A cross piece links the two steering cranks of a model car and pushes both track rods. Heights are from the cranks' top faces.
- Cranks: pivots 36 mm apart, each a shoulder screw with a 3 mm shoulder, 4 mm long.
- Track rods: each snaps onto a ball stud, bought in, with a 2 x 4 mm tapping thread. The ball centre is 4 mm above the stud's seat.
- Ball centres: 54 mm apart, on the line through the pivots, at height 12.9.
- Gear case: two of its round screw posts stand ahead of the piece, 10.3 mm to each side of the car's middle. With the wheels straight, their near sides are 2.7 mm from the line through the pivots.
- Load: up to 12 N along that line at either ball; an overload clutch lets go before that.
- The piece swings 8.5 mm to each side with the cranks and must not bind. 200 a year.

At 200 a year, a flat piece with light loads can be printed, so I use PETG and lay it on its underside. It is 3.7 mm thick, which leaves 0.15 mm above and below inside the 4 mm shoulders, and the pivot holes are 3.3 mm.

The balls sit higher than the plate, so each stud stands on a round post of 5.2 mm that rises to 8.75 mm above the plate's underside. These posts are one weak point, because their layers lie across the bending. With 12 N at the ball, 9 mm above the plate, the root sees 109 N mm, or 8 MPa around the 1.6 mm stud hole. That is modest for printed PETG across its layers, though I'd still test it.

Between the pivots a 4 mm wide bar is enough, though it is bent more than it is pushed and pulled. The ball lies 10.9 mm above the middle of the plate's thickness, so 12 N bends the bar with 131 N mm, or 14 MPa. The ends are 5.8 mm wide round the holes, which leaves 2.5 mm of width beside a pivot hole. There the same moment makes 23 MPa, the most in the piece. It runs along the layers, where printed PETG bears some 40 MPa, so it should hold, but the test must load this spot too.

The bar is set 0.6 mm to the rear, which leaves 1.3 mm to the gear case's posts. Turned round, the piece would have less than 0.1 mm there and rub, so the side on which the bar is nearly flush with the ends must face the rear.

CAD program (build123d, mm):

```python
"""Steering plate.

z = 0 is its underside, 0.15 above the cranks' top faces, and +x points to the car's rear.
CRANK_TOP and PLATE_BALL_Z are heights above the ground.
"""

from math import dist, radians, tan
from build123d import *

PRINT_PLAY = 0.15
SHOULDER_D = 3.0
SHOULDER_L = 4.0
BALL_H = 4.0
STUD_PILOT = 1.6
POST_Y = 18
PLATE_BALL_Y = 27
CRANK_TOP = 33.6
PLATE_BALL_Z = 46.5
CENTRED_UP = (Align.CENTER, Align.CENTER, Align.MIN)
CUT = Mode.SUBTRACT
BOTH = (-1, 1)
HERE = ((0, 0, 0),)


def rod(d, start, end, mode=Mode.ADD, draft=0, at=HERE):
    """A round boss or hole between two points, repeated at each offset; with draft it narrows toward its end."""
    length = dist(start, end)
    with Locations(*at), Locations(Plane(start, z_dir=Vector(end) - Vector(start))):
        if draft:
            Cone(d / 2, d / 2 - length * tan(radians(draft)), length, align=CENTRED_UP, mode=mode)
        else:
            Cylinder(d / 2, length, align=CENTRED_UP, mode=mode)


def bar(a, b, width, plane=Plane.XY):
    """A round-ended bar between two centres."""
    with BuildSketch(plane) as s:
        SlotCenterPoint(((a[0] + b[0]) / 2, (a[1] + b[1]) / 2), b, width)
    return s.sketch


top, thickness = PLATE_BALL_Z - BALL_H - CRANK_TOP - PRINT_PLAY, SHOULDER_L - 2 * PRINT_PLAY
with BuildPart() as p:
    with BuildSketch():
        add(bar((0.6, -POST_Y), (0.6, POST_Y), 4))
        for s in BOTH:
            add(bar((0, s * POST_Y), (0, s * PLATE_BALL_Y), 5.8))
    extrude(amount=thickness)
    for s in BOTH:
        rod(5.2, (0, s * PLATE_BALL_Y, thickness), (0, s * PLATE_BALL_Y, top))
        rod(STUD_PILOT, (0, s * PLATE_BALL_Y, 0), (0, s * PLATE_BALL_Y, top), CUT)
        rod(SHOULDER_D + 2 * PRINT_PLAY, (0, s * POST_Y, 0), (0, s * POST_Y, thickness), CUT)

result = p.part
```
